The tool spindle of a robot wrist runs in two 6005 ball bearings (25 × 47 × 12). The part wanted here keeps their inner rings apart and so decides how much play the spindle has.

Neighbours, with the rear bearing's front face as datum:
- The outer rings rest on both sides of a housing shoulder, from 0 to 16.00 mm, with a bore of 42 mm.
- The spindle is Ø25 k5 throughout. The inner rings are about 32 mm across at their faces.
- An M5 screw at the spindle's end draws both inner rings together through this part, with up to 5 kN.

The pair must run without play, under 0.02 mm of preload. The bearings have end play that differs from pair to pair and is measured once their rings are fitted. Speed is up to 130 rpm, in a closed, lubricated space. 200 a year.

Length is what matters here. If the part were as long as the housing shoulder, the bearings would keep their own end play. It has to be shorter by that measured play and by the 0.02 mm of preload. The nominal length is therefore 15.98 mm, for a pair without play, and each sleeve is ground down to suit its own bearings.

That calls for a plain ring with two flat, parallel faces. I turn it from C45, which grinds cleanly, and blacken it.

The bore is 25.1 mm: it slides over the ground seat and does not locate. The outside is 30 mm, inside the 32 mm of the inner rings, so it can't rub on the outer rings, and 6 mm clear of the housing shoulder all round. With 0.3 mm chamfers, each face keeps about 160 mm², and 5 kN gives 31 MPa, so the sleeve hardly shortens when the screw is tightened.

The part in FreeCAD (millimetres):

```python
"""Bearing sleeve.

z runs along the spindle, and the rear bearing's front face lies at z = 53. The nose is the housing that holds both bearings.
"""

import FreeCAD as App
import Part
from FreeCAD import Vector

B6005_BORE = 25
B6005_WIDTH = 12
NOSE_BEARINGS = (41, 69)
NOSE_PRELOAD = 0.02
LEAD_IN = 0.3


def ring(bore, outside, z0, z1):
    base = Vector(0, 0, z0)
    return Part.makeCylinder(outside / 2, z1 - z0, base).cut(Part.makeCylinder(bore / 2, z1 - z0, base))


def lead_in(shape, size=LEAD_IN):
    """The ring with a chamfer at each corner."""
    return shape.makeChamfer(size, [e for e in shape.Edges if isinstance(e.Curve, Part.Circle)])


def sleeve():
    """Between the inner rings, and ground to suit: shorter than the nose's shoulder between the outer ones by the end play that is measured on the
    fitted pair, and by the preload."""
    return lead_in(ring(B6005_BORE + 0.1, 30, NOSE_BEARINGS[0] + B6005_WIDTH, NOSE_BEARINGS[1] - NOSE_PRELOAD))


result = sleeve()
Part.show(result)
```
